Three of these blocks carry a steel ring above a magnetic chuck and set its height. Each passes flux up from a steel rail to the ring.

Datum is the clamp screw's axis and the rail's top. The ring's underside lies 54 mm up. An M8x30 cap screw clamps the block to a T-nut whose thread runs from 4 to 16 mm below the rail's top. A 6 mm grooved pin, 33 mm outward of the screw, is driven 12 mm up into the block and lines it up on the nut.

The screw must stay reachable with a ring in place; the ring's bore may come to 25 mm outward of its axis. Blocks 60 mm wide stand at 20° either side, and all move in until the screw is at 220 mm radius, with 5 mm gaps.

Loads: 1,670 N of ring weight, 4,000 N of magnetic pull, 1,400 N sideways from the wheel. The ring needs 25 cm² of contact. Coolant everywhere. 120 a year.

Contact area and flux settle the shape: a solid S235 block, milled, with a pad 50 mm long and 50 to 58 mm wide, about 27 cm². The three of one chuck are ground together, because any difference in height would tilt the ring. Blackening and oil slow the rust.

The block is 110 mm long, with its nose 35 mm inward of the screw. At 60 mm wide it keeps the 5 mm gap when all are moved in. It narrows to 50 mm at the outer end.

From the pad the roof falls inward to a 13 mm nose. The screw's 14 mm bore opens in that slope, 18 mm clear of the pad, so a key reaches it beside the ring. The seat is 14 mm above the rail, which lets a 30 mm screw fill the nut's whole thread and end level with its underside.

The pin's hole is 13 mm deep for 12 mm of pin, so the pin can't bottom.

CAD program (CadQuery, mm):

```python
"""Fixed extension.

x runs outward from the nose, with the clamp screw's axis at x = 35; z = 0 is the rail's top.
"""

import cadquery as cq

M8_HOLE = 9
EXT_L, EXT_W, EXT_H = 110, 60, 54
EXT_END_W, EXT_TAPER, EXT_BLEND, NOSE_H, PAD_L = 50, 50, 800, 13, 50
CLAMP_X, CLAMP_BORE = 35, 14
CLAMP_SEAT = 14
PIN_X = 68
PIN_D = 6
PIN_HOLE_DEPTH = 13


def extension_plan():
    side = [(0, -EXT_W / 2), (EXT_TAPER, -EXT_W / 2), (EXT_L, -EXT_END_W / 2)]
    return (
        cq.Sketch()
        .polygon([*side, *[(x, -y) for x, y in reversed(side)], side[0]])
        .vertices(">>X[1]")
        .fillet(EXT_BLEND)
        .reset()
    )


def extension_block(*roof):
    """The block under a roof line, with its clamp screw's hole and its orientation pin's."""
    plan = cq.Workplane("XY").placeSketch(extension_plan()).extrude(EXT_H)
    pin_hole = (
        cq.Workplane("XY")
        .center(PIN_X, 0)
        .circle(PIN_D / 2)
        .extrude(PIN_HOLE_DEPTH)
    )
    return (
        cq.Workplane("XZ")
        .polyline([(0, 0), (EXT_L, 0), *roof, (0, NOSE_H)])
        .close()
        .extrude(EXT_W / 2, both=True)
        .intersect(plan)
        .copyWorkplane(cq.Workplane("XY", origin=(CLAMP_X, 0, EXT_H)))
        .cboreHole(M8_HOLE, CLAMP_BORE, EXT_H - CLAMP_SEAT)
        .cut(pin_hole)
    )


result = extension_block((EXT_L, EXT_H), (EXT_L - PAD_L, EXT_H))
```
